- Sits under a machine's upright and takes the screw of a levelling foot.
- Six uprights are square tubes, 57.15 mm outside with a 3 mm wall. The foot's screw lies on their axis.
- Two uprights are 50.8 mm square with the same wall. There the screw stands 13 mm off the axis, toward one side.
- The foot has an M16 stem, 150 mm long, which runs up inside the tube. A lock nut, 24 mm across flats, tightens from below.
- The machine weighs 1,200 kg on eight feet. On a bad floor two feet may carry it all: 5.9 kN each.
- Wiped daily with a damp cloth.
- 320 a year, one pattern for all uprights if possible.

One plate has to suit both tubes, so I make it the size of the larger: 57.15 mm square with 4 mm corners, flush with the tube. On the smaller upright, set 13 mm over, it still covers 41 of the 50.8 mm.

It is laser cut from 12.7 mm 304 plate, like the tubes it is welded to, then drilled and tapped M16 in the middle. The thickness gives the thread 12.7 / 2, or just over six turns.

For bending I take the plate as a simple beam across the tube's 51 mm opening, with the hole deducted. That gives 5,900 × 51 / 4 = 75 N m on a section modulus of 41 × 12.7² / 6 = 1,100 mm³, or 68 MPa. The weld runs round all four sides of the larger tube and three of the smaller, which makes the real figure lower.

The part in build123d (millimetres):

```python
"""Post foot."""

from build123d import *

def pair(distance, middle=0):
    return middle - distance / 2, middle + distance / 2


T13 = 12.7
POST_W = 57.15


def plan(span, width, radius, z):
    """A rounded outline at height z, over a span of x and centred on y = 0."""
    with BuildSketch(Plane.XY.offset(z), mode=Mode.PRIVATE) as section:
        with Locations((sum(span) / 2, 0)):
            if radius < width / 2:
                RectangleRounded(span[1] - span[0], width, radius)
            elif span[1] - span[0] > width:
                SlotOverall(span[1] - span[0], width)
            else:
                Circle(width / 2)
    return section.sketch


with BuildPart() as plate:
    extrude(plan(pair(POST_W), POST_W, 4, -T13), amount=T13)
    Hole(8)

result = plate.part
```
